- A bundle of wires and one air hose, about 13 mm across, rises through the hollow gear of a robot's base joint. This part keeps it off the gear's fast shaft.
- Datum: the gear's flat back face, with four M4 threads, 8 mm deep, on a 48 mm circle. This face turns with the arm, ±170°.
- The fast shaft and the pulley on its end have a 29 mm bore. They turn at up to 5000 rpm.
- The pulley ends 62.5 mm from the datum, its screw heads 3 mm further on.
- The bundle twists and slides a little at every move, and bends away at both ends.
- Dry, indoors, two shifts a day.
- Needed: 800 a year.

The bore of 29 mm has to hold a running gap, a wall and as much free room as possible. A 28 mm tube leaves 0.5 mm all round. A 1.5 mm wall then gives a 25 mm bore, of which the bundle fills (13 / 25)² = 27 %, so it can twist freely.

The tube reaches 76.5 mm from the gear's back. That is 14 mm past the pulley, so wires that bend away at the end do not touch the pulley or its screws.

A flange 58 mm across and 3 mm thick carries four 4.5 mm holes for the gear's own threads. The tube is held at this end only, so the flange must sit square. Turning tube and flange in one piece from 6061 bar does that.

Both mouths are flared, the flange end more widely, to keep edges off the wires. At the pulley end the flare alone would miss this: it opens only 0.5 mm over 2 mm, which is 14°, and would meet the end face in a sharp corner of 104°. Wires that bend away more steeply would rub on it at each move. So this corner has a radius of 1 mm, which takes 0.8 mm of the 1 mm wide end face, and the coating runs over it. The bore is coated with PTFE because the bundle rubs there at each move.

The part in CadQuery (millimetres):

```python
"""J1 cable tube."""

import cadquery as cq

CLEAR = {2: 2.2, 3: 3.4, 4: 4.5, 5: 5.5, 6: 6.6, 8: 9.0, 10: 11.0}
GEAR_LENGTH, GEAR_BORE = 38, 29
SPIGOT = 2
SHAFT_OUT = 12
BACK_PCD = 48
INPUT_TOP = 10.5
TUBE_FLANGE, TUBE_THICK, TUBE_OUT, TUBE_GAP, TUBE_WALL = 58, 3, 14, 0.5, 1.5
TUBE_MOUTH = 1  # radius where the wires bend away at the pulley end; the PTFE runs over it

# Keeps the harness off the fast hollow shaft; its bore is coated with PTFE and flared at both ends.
r, end = GEAR_BORE / 2 - TUBE_GAP, -(SPIGOT + GEAR_LENGTH + SHAFT_OUT + INPUT_TOP + TUBE_OUT)
bore = r - TUBE_WALL
outer = [(r, end), (r, 0), (TUBE_FLANGE / 2, 0), (TUBE_FLANGE / 2, TUBE_THICK)]
inner = [(bore + 0.5, end), (bore, end + 2), (bore, 0), (bore + 0.6, 1.8), (bore + 2, TUBE_THICK)]

body = (
    cq.Workplane("XZ")
    .polyline(outer + inner[::-1])
    .close()
    .revolve(360, (0, 0), (0, 1))
)
body = body.faces("<Z").edges(cq.selectors.RadiusNthSelector(0)).fillet(TUBE_MOUTH)

# screws
result = (
    body.faces(">Z")
    .workplane(origin=(0, 0, TUBE_THICK))
    .polarArray(BACK_PCD / 2, 0, 360, 4)
    .hole(CLEAR[4], TUBE_THICK + 0.5)
)
```
